- Covers a racing quadcopter's camera and wiring and holds camera and antenna. 3,000 a year; must survive crashes outdoors.
- Datum: plate top under the board stack's centre; x left, y aft, z up, in mm.
- Front: M2 bolts at (±12, -30), up through the plate, with lock nuts 4.5 across flats on the cover's foot. Rear: 4 mm posts at (±6.2, 24.8), tops at z = 15, with M2.5 screws, heads 4.7.
- Camera: 14 wide, M2 side threads on an axis at y = -24.6, z = 12.4. Its front narrows to 11; the lens is 10.8 across. Tilts 15 to 50 degrees up by hand, and little further.
- Antenna: 1.8 lead in a 3 mm sleeve, leaving at (0, 37, 20.2), rising aft at 25 degrees. Its spare turn, 12.6 across, stands upright around (0, 5.9, 25). A cable tie 1.9 wide clamps the tube on the sleeve.
- Propeller discs, 76.2 across, centred at (±46.7, ±46.7) above z = 8: clear by 2.5.
- Boards 25 square, the lowest 31.6 wide and reaching aft to y = 21.4, stand up to z = 17.8, their screws at (±10, ±10) 22.8. Solder holes at (±6.8, 15.8) stay open from above.
- Hard landing: 607 m/s² on a 3.4 g camera.

The camera pulls with only 2 N in a hard landing, so the cover can be soft. TPU bends in a crash and springs back, and 3,000 a year justify an injection mould. It parts along the ridge; the core leaves downward, so the camera bay has half a degree of draft on each side.

Flat cheeks 14 mm apart take the camera. The screw heads squeeze them, and that friction holds the tilt. A wedge on each cheek stands 1.4 mm in, just clear of the 11 mm front, and stops the case at 10 and 55 degrees.

The hood stays narrow at the nose and passes the discs by 3 mm. Behind, it rises to a 36 mm fin, because the antenna lead's turn reaches z = 31.3. Ears 3 mm thick at the screws sit on the posts, leaving the solder holes open.

The antenna tube has a 2.7 mm bore to grip the 3 mm sleeve. A 2 mm slit underneath lets the mould core out and the lead in.

The part in CadQuery (millimetres):

```python
"""Canopy."""

import math
import cadquery as cq

M2_HOLE = 2.1
POST_HOLE = 2.6
NOSE_X, NOSE_Y = 12, -30
POST_X, POST_Y = 6.2, 24.8
POST_L = 15
PIVOT_Y, PIVOT_Z = -24.6, 12.4
TILT, WINDOW_TILT = 25, 30  # upward: the camera as it is set, and the window round it
TILT_DOWN, TILT_UP = 10, 55  # on its stops
CAMERA_W = 14  # nano size, M2 side threads
CASE_FRONT = 2.2
HOOD = [(-34.5, 0, 7.8, 1, 9, -24.4, 0, 0.5),
        (-34.9, 7, 7.8, 1.5, 9.1, -22.6, 5.8, 0.6),
        (-34.6, 14, 7.8, 1.8, 9.2, -20.8, 11.2, 0.7),
        (-32.4, 20.8, 7.8, 1.8, 9.2, -18.8, 16.2, 0.7),
        (-28.2, 25.8, 7.6, 1.8, 9.1, -16.2, 20.3, 0.7),
        (-22.5, 28.8, 7.1, 1.8, 8.9, -12.6, 23.2, 0.7),
        (-16, 31.2, 5.5, 1.8, 8.3, -8.5, 24.6, 0.8),
        (-9, 33.5, 3, 0.9, 7.3, -4, 24.9, 0.8),
        (-2, 35.1, 2, 0.5, 6.3, 1, 24.7, 0.6),
        (5, 35.9, 1.5, 0.3, 5.6, 5.8, 24, 0.3),
        (12, 36.3, 1.1, 0.3, 5.1, 10, 22.6, 0),
        (18.5, 36.3, 0.9, 0.2, 4.4, 13.2, 21.2, -0.1),
        (23.8, 36.2, 0.8, 0.2, 3.4, 15.2, 20.7, -0.1),
        (26.8, 35.9, 0.5, 0.2, 1.2, 16.6, 20.7, 0)]
BOOM = [(8, 31, 1, 0.4, 4.4, 8, 24.4, 0.3),
        (14, 30.2, 1.2, 0.6, 4.2, 14, 21.4, 0.4),
        (19.5, 27.4, 1.5, 0.8, 3.7, 19.5, 18.8, 0.4),
        (25, 23.8, 1.6, 0.8, 3.1, 25, 18.2, 0.4),
        (29, 21.4, 1.4, 0.6, 2.6, 29, 18, 0.3),
        (33, 20.2, 0.8, 0.4, 1.6, 33, 18.2, 0.2)]  # runs from under the fin down to the antenna tube
ROOM = [(-33.1, -1, 6.4, 0.8, 6.6, -22.8, -1, 0),
        (-32.9, 6.8, 6.3, 1.1, 6.5, -21.1, 5.6, 0),
        (-32.6, 13.7, 6.2, 1.3, 6.4, -19.3, 10.9, 0),
        (-30.8, 20.1, 6.1, 1.3, 6.3, -17.4, 15.7, 0),
        (-26.8, 25, 6, 1.3, 6.4, -14.8, 19.6, 0.1),
        (-21.3, 27.8, 5.6, 1.3, 6.7, -11.3, 22.4, 0.3),
        (-14.9, 30.1, 4.2, 1.4, 6.8, -7.4, 23.5, 0.6),
        (-8.2, 32, 2, 0.7, 6.2, -3.3, 23.6, 0.6),
        (-1.4, 32.8, 1.1, 0.4, 5.2, 1.4, 23.3, 0.4),
        (5.3, 32, 0.9, 0.3, 4.4, 6, 22.4, 0.3),
        (11.5, 29.6, 0.9, 0.3, 3.7, 11.5, 20.3, 0.3),
        (17.5, 26.4, 0.9, 0.4, 3, 17.5, 16.8, 0.3),
        (23.5, 22.9, 0.9, 0.4, 2.4, 23.5, 15, 0.3),
        (29.4, 19.5, 1, 0.4, 2, 29.4, 14, 0.3)]  # the hollow inside
FIN_POCKET_Y, FIN_POCKET = 12.5, [(23, 14, 2.8), (33, 13, 1)]  # cores the fin out: z, length, width
WING = [(9.5, 23.3, 24.4, 21.2), (15, 19.6, 22.6, 18.8), (21, 16.7, 21.7, 17.7), (27, 16.4, 20.8, 17.5), (32.5, 17.2, 19.8, 17)]  # y, underside, top at the middle, top at WING_SPAN
WING_SPAN = 10.5
EAR = [(4.3, 10, 0), (5.1, 20.4, 4), (9.7, 22.5, 3), (9.2, 27, 3), (2.8, 29, 4), (1.8, 32.2, 0)]
EAR_BOSS_D, EAR_SEAT, EAR_SEAT_D, EAR_RIM_R = 4.8, 18, 5, 0.6
FOOT_T, FOOT_RIM_R, FOOT_BLEND_R = 2, 0.4, 0.5
FOOT_TIP = (0, -35.2, 25)
FOOT = [(7.4, -34.2, 20), (14.6, -32.6, 2.4), (14.8, -27, 2.4)]
BAY_R, BAY_HALF = 7.9, 7.2  # the recess in each cheek that the camera swings in
CHEEK_X, CHEEK_BOSS_D = 9.2, 4
STOP_H = 1.4  # the stops stand this far in from the cheeks, just clear of the case's nose
WINDOW = [(3.2, -9, 13.3, 10.9), (4.9, -12.4, 13.6, 11), (6.5, -12.6, 13.7, 11.9), (14, -13.2, 14.6, 12.4)]  # out from the pivot: bottom, top, width
LIP_R, LIP_PROUD, LIP_WIDTH = 0.9, 0.45, 13.2
SEAM_W, SEAM_H, SEAM_SPAN = 0.3, 0.1, (0.52, 0.99)  # its ends, as shares of the ridge from the nose to the fin's tip
TUBE_Y, TUBE_Z, TUBE_RISE = 37, 20.2, 25  # its mouth
TUBE_D, TUBE_BORE, TUBE_L, TUBE_RIM_R = 4.8, 2.7, 7.5, 0.3
TUBE_SLIT = 2  # along its underside: the mould's core strips out through it, the lead is laid in through it, and the tie draws it in
DRAFT = 1


def rising(angle, toward=1):
    """A direction in the middle plane: aft (1) or ahead (-1), and up by angle."""
    return cq.Vector(0, toward * math.cos(math.radians(angle)), math.sin(math.radians(angle)))


CAMERA = cq.Plane(origin=(0, PIVOT_Y, PIVOT_Z), xDir=(1, 0, 0), normal=rising(TILT, -1))
OUTLOOK = cq.Plane(origin=CAMERA.origin, xDir=(1, 0, 0), normal=rising(WINDOW_TILT, -1))
TUBE = cq.Plane(origin=(0, TUBE_Y, TUBE_Z), xDir=(-1, 0, 0), normal=rising(TUBE_RISE))
SIDES = (1, -1)
NOSE_HOLES = [(side * NOSE_X, NOSE_Y) for side in SIDES]
POST_HOLES = [(side * POST_X, POST_Y) for side in SIDES]


def across(corners):
    """The same corners on the right side, in the order that closes the outline."""
    return [(-x, y, r) for x, y, r in corners[::-1]]


def outline(corners):
    """A sketch of straight edges and rounded corners."""
    face = cq.Face.makeFromWires(cq.Wire.makePolygon([(x, y, 0) for x, y, _ in corners], close=True))
    for x, y, r in corners:
        if r:
            face = face.fillet2D(r, [v for v in face.Vertices() if math.hypot(v.X - x, v.Y - y) < 1e-5])
    return cq.Workplane(obj=face.outerWire()).toPending()


def rib(ridge_y, ridge_z, shoulder_x, drop, skirt_x, skirt_y, skirt_z, belly):
    """One section: a low crown, two round shoulders and two flanks, closed straight across the skirt."""
    ridge = cq.Vector(0, ridge_y, ridge_z)
    down = cq.Vector(0, skirt_y, skirt_z) - ridge
    crown, shoulder, skirt = cq.Vector(shoulder_x / 2, 0), cq.Vector(shoulder_x, drop), cq.Vector(skirt_x, down.Length)
    flank = cq.Vector((shoulder_x + skirt_x) / 2 + belly, drop + (down.Length - drop) / 3)
    upper = shoulder + (crown - shoulder) * 0.3
    lower = shoulder + (flank - shoulder).normalized() * (upper - shoulder).Length
    left, right = ([ridge + down.normalized() * p.y + cq.Vector(side * p.x, 0, 0) for p in (crown, upper, shoulder, lower, flank, skirt)] for side in SIDES)
    curves = [(right[1], right[0], left[0], left[1]), left[1:4], left[3:], (left[5], right[5]), right[:2:-1], right[3:0:-1]]
    return cq.Wire.assembleEdges([cq.Edge.makeBezier(list(points)) for points in curves])


def faired(ribs):
    """The ribs with one more between each two, on curves that never overshoot them."""
    rates = [[v - u for u, v in zip(a, b)] for a, b in zip(ribs, ribs[1:])]
    slopes = [rates[0], *([2 * p * q / (p + q) if p * q > 0 else 0 for p, q in zip(a, b)] for a, b in zip(rates, rates[1:])), rates[-1]]
    between = [[(a + b) / 2 + (p - q) / 8 for a, b, p, q in zip(ribs[k], ribs[k + 1], slopes[k], slopes[k + 1])] for k in range(len(rates))]
    return [row for pair in zip(ribs, between) for row in pair] + [ribs[-1]]


def lofted(ribs):
    return cq.Solid.makeLoft([rib(*row) for row in faired(ribs)])


def canopy_wing():
    """Both ears: a low roof, trimmed to their plan and arched underneath."""
    roof = cq.Solid.makeLoft([
        cq.Wire.makePolygon([(0, y, top), (WING_SPAN, y, tip), (WING_SPAN, y, 0), (-WING_SPAN, y, 0), (-WING_SPAN, y, tip)], close=True)
        for y, _, top, tip in WING
    ])
    arch = (
        cq.Workplane("YZ", origin=(-WING_SPAN, 0, 0))
        .spline([(y, underside) for y, underside, _, _ in WING])
        .lineTo(WING[-1][0], -1)
        .lineTo(WING[0][0], -1)
        .close()
        .extrude(2 * WING_SPAN)
    )
    return (
        cq.Workplane(obj=roof)
        .intersect(outline(EAR + across(EAR)).extrude(2 * POST_L))
        .edges()
        .filter(lambda edge: all(v.Z > POST_L and abs(v.X) > 1 for v in edge.Vertices()))
        .fillet(EAR_RIM_R)
        .cut(arch)
    )


def canopy_foot():
    return outline([FOOT_TIP, *FOOT, *across(FOOT)]).extrude(FOOT_T).faces(">Z").edges().fillet(FOOT_RIM_R)


def canopy_tube():
    return cq.Workplane(TUBE).circle(TUBE_D / 2).extrude(-TUBE_L).faces(">Y").edges().fillet(TUBE_RIM_R)


def canopy_lip(hood):
    """The bead round the top of the window; its ends sink into the cheeks."""
    centre = WINDOW[2][2] - WINDOW[2][3] / 2
    bow = [(LIP_WIDTH / 2 * math.cos(math.radians(a)), centre + LIP_WIDTH / 2 * math.sin(math.radians(a)), LIP_PROUD) for a in range(0, 181, 30)]
    leg = [(LIP_WIDTH / 2, centre * share, proud) for share, proud in ((-0.8, -0.2), (-0.2, LIP_PROUD / 2), (0.4, LIP_PROUD))]
    points = []
    for x, y, proud in leg + bow + across(leg):
        start = OUTLOOK.toWorldCoords((x, y, 0))
        inside = cq.Edge.makeLine(start, start + OUTLOOK.zDir * 5 * BAY_R).intersect(hood)
        end = max(inside.Vertices(), key=lambda v: v.Center().dot(OUTLOOK.zDir))
        spot = end.Center()
        normal = min(hood.Faces(), key=lambda face: face.distance(end)).normalAt(spot).normalized()
        points.append(spot + normal * (proud - LIP_R))
    path = cq.Edge.makeSpline(points)
    along = path.tangentAt(0)
    start_plane = cq.Plane(origin=path.startPoint(), xDir=along.cross(OUTLOOK.zDir).cross(along) * -1, normal=along)
    return cq.Workplane(start_plane).circle(LIP_R).sweep(path)


def canopy_seam(hood):
    """The fine line that the mould's two halves leave along the ridge."""
    middle = hood.intersect(cq.Face.makePlane(200, 200, (0, 0, 0), (1, 0, 0)))
    ridge = max(middle.Edges(), key=lambda edge: edge.Length())
    stations = sorted(ridge.positions([k / 40 for k in range(41)]), key=lambda spot: spot.y + spot.z)
    first, last = SEAM_SPAN
    path = cq.Edge.makeSpline(cq.Edge.makeSpline(stations).positions([first + (last - first) * k / 40 for k in range(41)]))
    return (
        cq.Workplane(cq.Plane(origin=path.startPoint(), xDir=(-1, 0, 0), normal=path.tangentAt(0)))
        .polyline([(SEAM_W, -SEAM_H), (0, SEAM_H), (-SEAM_W, -SEAM_H)])
        .close()
        .sweep(path)
    )


def canopy_skin():
    """The outside as one solid: hood with fin, boom, ears, antenna tube, foot and bosses."""
    hood = lofted(HOOD)
    ear_bosses = cq.Workplane(origin=(0, 0, POST_L)).pushPoints(POST_HOLES).circle(EAR_BOSS_D / 2).extrude((EAR_SEAT - POST_L) * 0.75)
    cheek_bosses = cq.Workplane("YZ", origin=(-CHEEK_X, PIVOT_Y, PIVOT_Z)).circle(CHEEK_BOSS_D / 2).extrude(2 * CHEEK_X)
    return (
        cq.Workplane(obj=hood)
        .union(canopy_foot())
        .edges()
        .filter(lambda edge: edge.geomType() == "BSPLINE" and abs(edge.positionAt(0.5).z - FOOT_T) <= 0.01)
        .fillet(FOOT_BLEND_R)
        .union(canopy_lip(hood))
        .union(canopy_seam(hood))
        .union(lofted(BOOM))
        .union(canopy_wing())
        .union(canopy_tube())
        .union(ear_bosses)
        .union(cheek_bosses)
    )


def drafted(width, length):
    """An upright block of this section at the pivot, narrowing upward as the mould's core does."""
    lean = math.tan(math.radians(DRAFT / 2))
    return cq.Solid.makeLoft([
        cq.Workplane(origin=(0, PIVOT_Y, PIVOT_Z + z)).rect(width - 2 * z * lean, length - 2 * z * lean).val()
        for z in (-PIVOT_Z - 3, 3 * BAY_R)
    ])


def canopy_stops():
    """A wedge on each cheek, up to the roof; the case's front lies against one flank or the other at the ends of its tilt"""
    down, up = (
        cq.Workplane("YZ", origin=(-CHEEK_X, PIVOT_Y, PIVOT_Z))
        .transformed(rotate=(0, 0, -tilt))
        .center(-CASE_FRONT - BAY_R, 0)
        .rect(2 * BAY_R, 4 * BAY_R)
        .extrude(2 * CHEEK_X)
        for tilt in (TILT_DOWN, TILT_UP)
    )
    return down.intersect(up).cut(drafted(CAMERA_W - 2 * STOP_H, 6 * BAY_R))


def canopy_room():
    """The hollow, open downward, with flat cheeks for the camera."""
    fin_pocket = cq.Solid.makeLoft([
        cq.Workplane(origin=(0, FIN_POCKET_Y, z)).slot2D(length, width, 90).val()
        for z, length, width in FIN_POCKET
    ])
    return (
        cq.Workplane("YZ", origin=(-CHEEK_X, PIVOT_Y, PIVOT_Z))
        .moveTo(-BAY_R, 0)
        .threePointArc((0, BAY_R), (BAY_R, 0))
        .lineTo(BAY_R, -PIVOT_Z - 2)
        .lineTo(-BAY_R, -PIVOT_Z - 2)
        .close()
        .extrude(2 * CHEEK_X)
        .intersect(cq.Workplane(obj=drafted(CAMERA_W, 2 * BAY_HALF)))
        .union(lofted(ROOM))
        .cut(canopy_stops())
        .union(fin_pocket)
    )


def canopy_window():
    """Flares outward, with a bevelled sill."""
    return cq.Solid.makeLoft([
        cq.Workplane(OUTLOOK).transformed(offset=(0, (bottom + top) / 2, along)).slot2D(top - bottom, width, 90).val()
        for along, bottom, top, width in WINDOW
    ], True)


def canopy_bore():
    return (
        cq.Workplane(TUBE)
        .circle(TUBE_BORE / 2)
        .extrude(-TUBE_L - TUBE_BORE)
        .center(0, -TUBE_D / 2)
        .rect(TUBE_SLIT, TUBE_D)
        .extrude(-TUBE_L - TUBE_BORE)
    )


ear_seats = cq.Workplane(origin=(0, 0, EAR_SEAT)).pushPoints(POST_HOLES).circle(EAR_SEAT_D / 2).extrude(POST_L)
post_holes = cq.Workplane(origin=(0, 0, EAR_SEAT - POST_L / 2)).pushPoints(POST_HOLES).circle(POST_HOLE / 2).extrude(POST_L)
nose_holes = cq.Workplane(origin=(0, 0, -1.5 * FOOT_T)).pushPoints(NOSE_HOLES).circle(M2_HOLE / 2).extrude(3 * FOOT_T)
pivot_hole = cq.Workplane("YZ", origin=(-1.5 * CHEEK_X, PIVOT_Y, PIVOT_Z)).circle(M2_HOLE / 2).extrude(3 * CHEEK_X)

canopy = (
    canopy_skin()
    .cut(canopy_room())
    .cut(canopy_window())
    .cut(ear_seats)
    .cut(post_holes)
    .cut(nose_holes)
    .cut(pivot_hole)
    .cut(canopy_bore())
)

result = canopy
```
